- Makes a robot finger's tip bend along with the finger: it ties the fixed knuckle housing to the fingertip, so one motor curls both.
- Datum: the knuckle's axis, with the straight finger pointing down and the palm to the left.
- Fixed pin, 1.5 across: 3.9 left, 3.5 up.
- Fingertip's pin, 1.5 across: 3.9 right, 38.5 down. The fingertip's own joint is 42 down; its pin, 2.5 across, crosses the gap in which the link moves.
- A hexagonal shaft, 5 across flats, runs through on the knuckle's axis.
- Sideways the free gap beside the two joints is 1.4 wide, from 5.1 to 6.5 beyond the finger's middle. Between the joints only its outer wall goes on.
- Load, when the knuckle's motor gives its peak against the fingertip: about 90 N with the finger straight and 185 N fully bent, pushing along the line of the pins.
- The finger bends 0 to 90°, many times a day.
- 400 needed each year.

A straight bar between the pins would run into the hexagonal shaft, so the link goes round it on the palm side. It is flat, and laser cutting gives that outline and both holes in one pass.

The gap of 1.4 takes a 1 mm sheet with some play. Between the joints no inner wall holds it, but at a mean width of 2.5 it buckles only at π² × 193 000 × 0.208 / 42.7² = 217 N, above the 185. I use 304 stainless, which needs no coating that would rub off. Tumbling takes the burr from the edges.

The detour costs bending. Its outermost point, 3.2 wide, lies 2.1 mm off the force: 185 × 2.1 = 389 N mm, or 228 MPa, plus 58 from the push. Soft 304 yields near 210, so with the finger closed the motor must keep to 70 % of its peak. Toward the fingertip, where the offset fades, it narrows to 1.8. With the finger fully bent, an end 2.2 wide would overlap the fingertip joint's pin by 0.06 mm, and only the play in the holes would let it past; 1.8 clears the pin by 0.1. The outermost point stays the most stressed.

The ends are 3.6 rounds with 1.7 holes, so the pins turn freely and there is nearly 1 mm of metal round them.

The part in FreeCAD (millimetres):

```python
"""Finger link."""

import math
import FreeCAD as App
import Part
from FreeCAD import Vector


def polar(r, angle, u=0, v=0):
    return (u + r * math.cos(math.radians(angle)), v + r * math.sin(math.radians(angle)))


PHALANX = 42
FINGER_CRANK = 5.2
FINGER_CRANK_UP = 42
LINK_Y = (5.2, 6.2)
FINGER_LINK_PIN = 1.5
FINGER_LINK_ENDS = [polar(FINGER_CRANK, 180 - FINGER_CRANK_UP), polar(FINGER_CRANK, FINGER_CRANK_UP, 0, -PHALANX)]
FINGER_LINK_BOW = (-5, -2)
BOW_R = 1.6
END_R = (1.5, 0.9)  # slim toward the fingertip, to clear its joint's pin when bent


def point(r, angle, centre):
    """A point on a circle in (x, z), on the link's near face."""
    x, z = polar(r, angle, *centre)
    return Vector(x, LINK_Y[0], z)


def disc(d, u, v):
    return Part.makeCylinder(d / 2, LINK_Y[1] - LINK_Y[0], Vector(u, LINK_Y[0], v), Vector(0, 1, 0))


def tangents(end, r):
    """The angles at which the two sides of an arm touch the bow's circle and the end's."""
    u, v = end[0] - FINGER_LINK_BOW[0], end[1] - FINGER_LINK_BOW[1]
    heading = math.degrees(math.atan2(v, u))
    spread = math.degrees(math.acos((BOW_R - r) / math.hypot(u, v)))
    return heading - spread, heading + spread


top, tip = FINGER_LINK_ENDS
top_in, top_out = tangents(top, END_R[0])
tip_out, tip_in = tangents(tip, END_R[1])
tip_out += 360

# Round the outside of the bow, with a sharp corner inside it
bow_start = point(BOW_R, top_out, FINGER_LINK_BOW)
bow_middle = point(BOW_R, (top_out + tip_out) / 2, FINGER_LINK_BOW)
bow_end = point(BOW_R, tip_out, FINGER_LINK_BOW)
corner_r = BOW_R / math.cos(math.radians((tip_in - top_in) / 2))
corner = point(corner_r, (top_in + tip_in) / 2, FINGER_LINK_BOW)

# The arms end straight inside the discs round the pins
arc = Part.Arc(bow_start, bow_middle, bow_end).toShape()
sides = Part.makePolygon([
    bow_end,
    point(END_R[1], tip_out, tip),
    point(END_R[1], tip_in, tip),
    corner,
    point(END_R[0], top_in, top),
    point(END_R[0], top_out, top),
    bow_start,
])
outline = Part.Wire([arc] + sides.Edges)
link = Part.Face(outline).extrude(Vector(0, LINK_Y[1] - LINK_Y[0], 0))

link = link.multiFuse([disc(3.6, *p) for p in FINGER_LINK_ENDS]).removeSplitter()
for p in FINGER_LINK_ENDS:
    link = link.cut(disc(FINGER_LINK_PIN + 0.2, *p))

result = link.removeSplitter()
Part.show(result)
```
